Please design the body that holds a sealed ball bearing on a machine wall. Datum: the flat wall, z = 0. Two M16 bolts sit on 148 mm centres.

The bearing's centre is at z = 22. Its outer ring is an 85 mm sphere, 22 wide; spares may be 0.015 under. Its inner ring is 58.5 across with 0.6 edges and reaches 19 behind the centre and 30.2 in front. The bearing must swivel 5 degrees, not spin, and go in and out by hand from the back.

Feed grease to three 1.5 mm holes in the ring, 5 in front of its centre, from an M6 x 1 nipple with 5.5 of thread. A later cap has an 88 mm spigot, 3 long, with a bead 1.5 wide and 89 across at its tip.

Loads: 21 kN radial in any direction, 4.2 kN thrust either way, up to 90 °C. Room: 200 x 120 mm. We need 30,000 a year, cheaply.

Cast iron, sand-cast with a cored bore, then turned, drilled and tapped. Iron grows nearly as the steel ring does, so the seat keeps its grip when hot. The seat is a sphere of 84.98 mm, which still grips a ring 0.015 under.

The ring enters edgewise through two slots, 26 mm wide and 90 mm across, that stop at the ball plane; then it swings home. The 83.4 mm throat just passes the inner ring's corner, which sweeps a radius of 41.6 mm. The slots point toward the ears, where the plate backs them.

A 3 mm groove in the seat carries grease round to the holes, and the ring covers it at 5 degrees. The plate is 11 mm thick, and the 13 mm pads give each bolt a flat 32 mm across. The outside has 1 degree of draft, and a 2 mm fillet at the boss foot. The recess for the cap is 88 mm across, with an 89 mm groove at its floor.

The model, in build123d:

```python
"""Housing."""

import math
from build123d import *

BOLT_CENTRES = 148  # ISO 3228 oval flange, size 209
BOLT_HOLE = 17.5
BOSS_R, BOSS_H, BOSS_EDGE = 53.5, 36, 1.5
EAR_R, FLANGE_T, PAD_T = 16.5, 11, 13
PAD_SLOPE, PAD_FOOT, PAD_EDGE = 35, 3, 1
DRAFT, BOSS_FOOT = 1, 2  # draft and root fillet of the sand casting
RECESS_D, RECESS_Z, RECESS_EDGE = 88, 33, 0.4  # takes an optional end cover
COVER_GROOVE_D, COVER_GROOVE_W = 89, 1.5
BALL_PLANE = 22  # from the back
SPHERE_D, SEAT_FIT = 85, 0.02  # ISO 9628 insert; the seat still grips a spare ring that is 0.015 under size
RELIEF_D, RELIEF_Z, THROAT_D = 86, 11, 83.4  # opening at the back
SLOT_D, SLOT_W, SLOT_CORNER = 90, 26, 2  # loading slots, up to the ball plane
GREASE_Z, GREASE_GROOVE_D, GREASE_GROOVE_W = 5, 87, 3  # groove, from the ball plane; the ring covers it at full swivel
NIPPLE_ANGLE, NIPPLE_Z, NIPPLE_SEAT = 40, 26, 51.5  # from the bolt line, the back and the axis
SPOT_D, NIPPLE_TAP_DEEP, NIPPLE_WAY = 14, 7.5, 5  # spot face with room for a socket, thread and grease way
NIPPLE_D = 6
SEAT_R = (SPHERE_D - SEAT_FIT) / 2
THROAT_Z = BALL_PLANE - math.sqrt(SEAT_R**2 - (THROAT_D / 2) ** 2)  # where the seat begins
SHOULDER_R = math.sqrt(SEAT_R**2 - (RECESS_Z - RECESS_EDGE - BALL_PLANE) ** 2)  # where it ends
FLANK = math.degrees(math.asin((BOSS_R - EAR_R) / (BOLT_CENTRES / 2)))  # from the bolt line
UP = (Align.CENTER, Align.CENTER, Align.MIN)
DOWN = (Align.CENTER, Align.CENTER, Align.MAX)


def radial(angle, r, z):
    """A plane at radius r and height z that faces away from the axis."""
    out = Vector(1, 0, 0).rotate(Axis.Z, angle)
    return Plane(origin=out * r + Vector(0, 0, z), x_dir=(0, 0, 1), z_dir=out)


def flange_outline():
    """Four flanks, each tangent to the boss and to an ear."""
    boss, ear = Vector(0, BOSS_R).rotate(Axis.Z, -FLANK), Vector(0, EAR_R).rotate(Axis.Z, -FLANK) + (BOLT_CENTRES / 2, 0)
    with BuildSketch() as outline:
        with BuildLine():
            ThreePointArc(boss, (0, BOSS_R), (-boss.X, boss.Y))
            Line(boss, ear)
            Line((-boss.X, boss.Y), (-ear.X, ear.Y))
            mirror(about=Plane.XZ)
            for side in (1, -1):
                ThreePointArc((side * ear.X, ear.Y), (side * (BOLT_CENTRES / 2 + EAR_R), 0), (side * ear.X, -ear.Y))
        make_face()
    return outline.sketch


def housing_body():
    """The outside as cast: plate, bolt pads and boss, trimmed to the rhombic outline."""
    with BuildPart() as body:
        Box(2 * BOLT_CENTRES, 3 * BOSS_R, FLANGE_T, align=UP)
        with BuildSketch(Plane.XY.offset(FLANGE_T)):
            SlotCenterToCenter(BOLT_CENTRES, 2 * (EAR_R + (PAD_T - FLANGE_T) * math.tan(math.radians(PAD_SLOPE))))
        extrude(amount=PAD_T - FLANGE_T, taper=PAD_SLOPE)
        fillet(body.faces().filter_by(Plane.XY).sort_by(Axis.Z)[1].inner_wires()[0].edges(), PAD_FOOT)
        fillet(body.edges().group_by(Axis.Z)[-1], PAD_EDGE)
        Cone(BOSS_R, BOSS_R - BOSS_H * math.tan(math.radians(DRAFT)), BOSS_H, align=UP)
        wall = body.faces().sort_by(Axis.Z)[-2]
        fillet(wall.edges().filter_by_position(Axis.Z, 0, PAD_T + 1), BOSS_FOOT)
        extrude(flange_outline(), amount=BOSS_H + 1, dir=(0, 0, 1), taper=DRAFT, mode=Mode.INTERSECT)
        fillet(body.edges().group_by(Axis.Z)[-1], BOSS_EDGE)
    return body.part


def loading_slots():
    """The insert passes edgewise through these and is then swung into its seat."""
    with BuildPart() as slots:
        with BuildSketch():
            Circle(SLOT_D / 2)
            Rectangle(2 * SLOT_D, SLOT_W, mode=Mode.INTERSECT)
        extrude(amount=BALL_PLANE)
        fillet(slots.edges().filter_by(lambda edge: edge.center().Z > 0), SLOT_CORNER)
    return slots.part


body, slots = housing_body(), loading_slots()
with BuildPart() as housing:
    add(body)
    with BuildSketch(Plane.XZ):  # relief, spherical seat and cover recess
        with BuildLine():
            Polyline((SHOULDER_R, RECESS_Z - RECESS_EDGE), (SHOULDER_R + RECESS_EDGE, RECESS_Z), (RECESS_D / 2, RECESS_Z),
                     (RECESS_D / 2, BOSS_H - RECESS_EDGE), (RECESS_D / 2 + RECESS_EDGE, BOSS_H), (0, BOSS_H), (0, 0),
                     (RELIEF_D / 2, 0), (RELIEF_D / 2, RELIEF_Z), (THROAT_D / 2, THROAT_Z))
            ThreePointArc((THROAT_D / 2, THROAT_Z), (SEAT_R, BALL_PLANE), (SHOULDER_R, RECESS_Z - RECESS_EDGE))
        make_face()
    revolve(axis=Axis.Z, mode=Mode.SUBTRACT)
    with Locations((0, 0, RECESS_Z)):
        Cylinder(COVER_GROOVE_D / 2, COVER_GROOVE_W, align=UP, mode=Mode.SUBTRACT)
    with Locations((0, 0, BALL_PLANE + GREASE_Z)):
        Cylinder(GREASE_GROOVE_D / 2, GREASE_GROOVE_W, mode=Mode.SUBTRACT)
    add(slots, mode=Mode.SUBTRACT)
    with GridLocations(BOLT_CENTRES, 0, 2, 1):
        Hole(BOLT_HOLE / 2)
    with Locations(radial(NIPPLE_ANGLE, NIPPLE_SEAT, NIPPLE_Z)):
        Cylinder(SPOT_D / 2, SPOT_D, align=UP, mode=Mode.SUBTRACT)
        Cylinder(NIPPLE_D / 2, NIPPLE_TAP_DEEP, align=DOWN, mode=Mode.SUBTRACT)
        Cylinder(NIPPLE_WAY / 2, NIPPLE_SEAT / 2, align=DOWN, mode=Mode.SUBTRACT)

result = housing.part
```
